This piece joins a welding robot's tool flange to a sprung crash mount that holds the torch; it has to put the torch back in the same place each time. Positions count from the flange's axis and front face. The flange has a 50 mm spigot, four M6 threads on a 40 mm circle at 45°, and a 6 mm dowel at (20, 0) that stands 6 mm proud. The mount, 44 mm across, has a 12 mm spigot 4 mm long, three screws M4 on a 32 mm circle at 90°, 180° and 270°, and a hole for a 4 mm dowel at (13, 0). Torch and mount weigh 2 kg, with their centre less than 200 mm out. Spatter and heat from the arc reach it. 200 a year are needed.

The load is small: 2 × 9.81 × 0.2 = 4 Nm at rest, 12 Nm if a quick move adds 2 g, and in a collision what the mount's spring lets through. Location is what counts, so the adapter is turned, which puts the 50 mm recess and the 12 mm bore on one axis. 6061-T6 keeps the wrist light.

The recess laps 2 mm over the flange's spigot and centres the piece. The 6 mm dowel therefore only has to fix the angle. It runs in a slot that points at the axis, 0.02 mm wider and 1 mm longer than the dowel, so the two locators don't fight.

The M6 heads lie partly under the 44 mm mount. They are sunk 8 mm, 2 mm more than their height, and 10 mm of metal remains beneath them. That sets the thickness at 20 mm. The M4 threads, 11 mm deep, fit between the counterbores. The outside is 70 mm, with a 5 mm bevel at the front.

CAD program (build123d, mm):

```python
"""Torch adapter. z counts from its back rim, 2 mm behind the flange's front face."""

import math
from dataclasses import dataclass, replace
from functools import cache
from build123d import *

PITCH = {3: 0.5, 4: 0.7, 5: 0.8, 6: 1, 8: 1.25, 10: 1.5, 12: 1.75, 20: 1.5, 25: 1.5, 32: 1.5, 50: 1.5}  # ISO 261 coarse; from M20 EN 60423 gland threads
CLEAR = {3: 3.4, 4: 4.5, 5: 5.5, 6: 6.6, 8: 9, 10: 11, 12: 13.5}  # ISO 273 medium


@dataclass(frozen=True)
class Holes:
    """Like holes in one face: "drill", "tap" or "ream"; sink is a counterbore (diameter, depth); a slanted face has a frame of its own."""
    side: str
    level: float
    spots: tuple
    d: float
    depth: float
    kind: str = "drill"
    through: bool = False
    sink: tuple = ()
    point: float = 140
    frame: Location = None

    def passing(self, grip, **changes):
        """The clearance holes of the piece, grip thick, that is screwed onto this face."""
        return replace(Holes(self.side, self.level + int(self.side[0] + "1") * grip, self.spots, CLEAR[self.d], grip, through=True), **changes)


@dataclass(frozen=True)
class DowelSlots:
    """Slots for dowels of diameter d. They point at what centres the piece, so that their dowels only clock it."""
    side: str
    level: float
    spots: tuple
    d: float
    depth: float
    angle: float = 0
    through: bool = False


def polar(r, angle, centre=(0, 0)):
    return centre[0] + r * math.cos(math.radians(angle)), centre[1] + r * math.sin(math.radians(angle))


def ring(circle, count, first=0, centre=(0, 0), step=None):
    return tuple(polar(circle / 2, first + k * (step or 360 / count), centre) for k in range(count))


SLOT_PLAY = (1, 0.02)  # of a dowel in its slot: along, across
FLANGE_T = 15
FLANGE_TAPS = Holes("+Z", FLANGE_T, ring(40, 4, 45), 6, FLANGE_T, "tap", True)
FLANGE_DOWEL = Holes("+Z", FLANGE_T, ((20, 0),), 6, 6, "ream")
ADAPTER_T, ADAPTER_LAP, ADAPTER_BEVEL = 20, 2, 5
ADAPTER = (((70, ADAPTER_T),), ((50, ADAPTER_LAP), (12, ADAPTER_T)))
ADAPTER_HOLES = Holes("+Z", ADAPTER_T, FLANGE_TAPS.spots, 6.6, ADAPTER_T - ADAPTER_LAP, through=True, sink=(11, 8))
ADAPTER_SLOT = DowelSlots("-Z", ADAPTER_LAP, FLANGE_DOWEL.spots, 6, 7)
MOUNT_TAPS = Holes("+Z", ADAPTER_T, ring(32, 3, 90, step=90), 4, 11, "tap")
MOUNT_DOWEL = Holes("+Z", ADAPTER_T, ((13, 0),), 4, 6, "ream")
CUT = Mode.SUBTRACT


def spot(axis, level, u=0, v=0):
    return Vector({"X": (level, u, v), "Y": (u, level, v), "Z": (u, v, level)}[axis[-1]])


def outward(side):
    return spot(side, int(side[0] + "1"))


def facing(side, level, u=0, v=0, x=None):
    """A place whose z points to that side."""
    return Plane(spot(side, level, u, v), x_dir=outward(x or ("+Y" if side[1] == "X" else "+X")), z_dir=outward(side)).location


def plane_at(axis, level):
    return {"X": Plane.YZ.offset(level), "Y": Plane.XZ.offset(-level), "Z": Plane.XY.offset(level)}[axis]


def joined(arcs):
    """A sketch bounded by these points and three-point arcs, with straight lines between them."""
    with BuildSketch() as sketch:
        with BuildLine():
            for arc, after in zip(arcs, arcs[1:] + arcs[:1]):
                if len(arc) == 3:
                    ThreePointArc(*arc)
                if (arc[-1] - after[0]).length > 1e-6:
                    Line(arc[-1], after[0])
        make_face()
    return sketch.sketch


def outline(*corners):
    """A polygon of corners (u, v) or (u, v, radius)."""
    points, arcs = [Vector(*c[:2]) for c in corners], []
    for k, (corner, p) in enumerate(zip(corners, points)):
        radius = corner[2] if len(corner) > 2 else 0
        a, b = (points[k - 1] - p).normalized(), (points[(k + 1) % len(points)] - p).normalized()
        half = math.radians(a.get_angle(b)) / 2
        arcs.append([p + a * radius / math.tan(half), p + (a + b).normalized() * (radius / math.sin(half) - radius), p + b * radius / math.tan(half)] if radius else [p])
    return joined(arcs)


def slots(length, width, *spots, angle=0):
    with BuildSketch() as sketch:
        with Locations(*spots):
            SlotOverall(length, width, rotation=angle)
    return sketch.sketch


def prism(axis, start, end, sketch, mode=Mode.ADD, taper=0):
    """Extrudes a sketch along an axis from one level to another."""
    along = spot(axis, end - start).normalized()
    faces = [plane_at(axis, start) * face for face in sketch.faces()]
    extrude([face if face.normal_at().dot(along) > 0 else -face for face in faces], abs(end - start), dir=along, taper=taper, mode=mode)


def spun(profile, *places, mode=Mode.ADD):
    """Revolves corners (r, z) about the z of each place."""
    with BuildPart() as body:
        revolve(Plane.XZ * outline(*profile).face(), Axis.Z)
    with Locations(*(places or [Location()])):
        add(body.part, mode=mode)


def contour(steps, sign, lead=0.5, start=0):
    """Corners (r, z) along turned steps, with a chamfer at each edge; sign is 1 outside, -1 in a bore."""
    corners, z = [], start
    for k, (d, end) in enumerate(steps):
        r = d / 2
        rises = k == 0 or sign * (d - steps[k - 1][0]) > 2 * lead
        falls = k == len(steps) - 1 or sign * (d - steps[k + 1][0]) > 2 * lead
        corners += [(r - sign * lead, z), (r, z + lead)] if rises and lead else [(r, z)]
        corners += [(r, end - lead), (r - sign * lead, end)] if falls and lead else [(r, end)]
        z = end
    return corners


def drill_size(holes):
    """The drill's diameter, and how deep its full diameter goes."""
    if holes.kind == "tap":
        return round(holes.d - PITCH[holes.d] + 0.01, 1), holes.depth + (2 if holes.through else 3) * PITCH[holes.d]
    if holes.kind == "ream":
        return holes.d - 0.2, holes.depth + 1
    return holes.d, holes.depth + 0.5 * holes.through


def cut_depth(holes):
    """How deep the hole has its named diameter."""
    return holes.depth + holes.through * (2 * PITCH[holes.d] if holes.kind == "tap" else 0.5)


def point_length(d, angle=140):
    return d / 2 / math.tan(math.radians(angle / 2))


def hole_places(holes):
    return [(holes.frame or Location()) * facing(holes.side, holes.level, *s) for s in holes.spots]


def drilled(*patterns):
    for holes in patterns:
        (d, deep), r, full = drill_size(holes), holes.d / 2, cut_depth(holes)
        mouth = [(holes.sink[0] / 2, 0), (holes.sink[0] / 2, -holes.sink[1]), (r, -holes.sink[1])] if holes.sink else [(r, 0)]
        profile = [(0, 0), *mouth, (r, -full), (d / 2, -full), (d / 2, -deep), (0, -deep - point_length(d, holes.point))]
        spun(list(dict.fromkeys(profile)), *hole_places(holes), mode=CUT)


def slotted(*patterns):
    for slot in patterns:
        floor = slot.level - int(slot.side[0] + "1") * slot.depth
        prism(slot.side[1], slot.level, floor, slots(*(slot.d + play for play in SLOT_PLAY), *slot.spots, angle=slot.angle), CUT)


def adapter_outside():
    r = ADAPTER[0][0][0] / 2
    return [*contour(ADAPTER[0], 1)[:2], (r, ADAPTER_T - ADAPTER_BEVEL), (r - ADAPTER_BEVEL, ADAPTER_T)]


@cache
def make_torch_adapter():
    with BuildPart() as piece:
        spun(adapter_outside() + contour(ADAPTER[1], -1)[::-1])
        slotted(ADAPTER_SLOT)
        drilled(ADAPTER_HOLES, MOUNT_TAPS, MOUNT_DOWEL)
    return piece.part


result = make_torch_adapter()
```
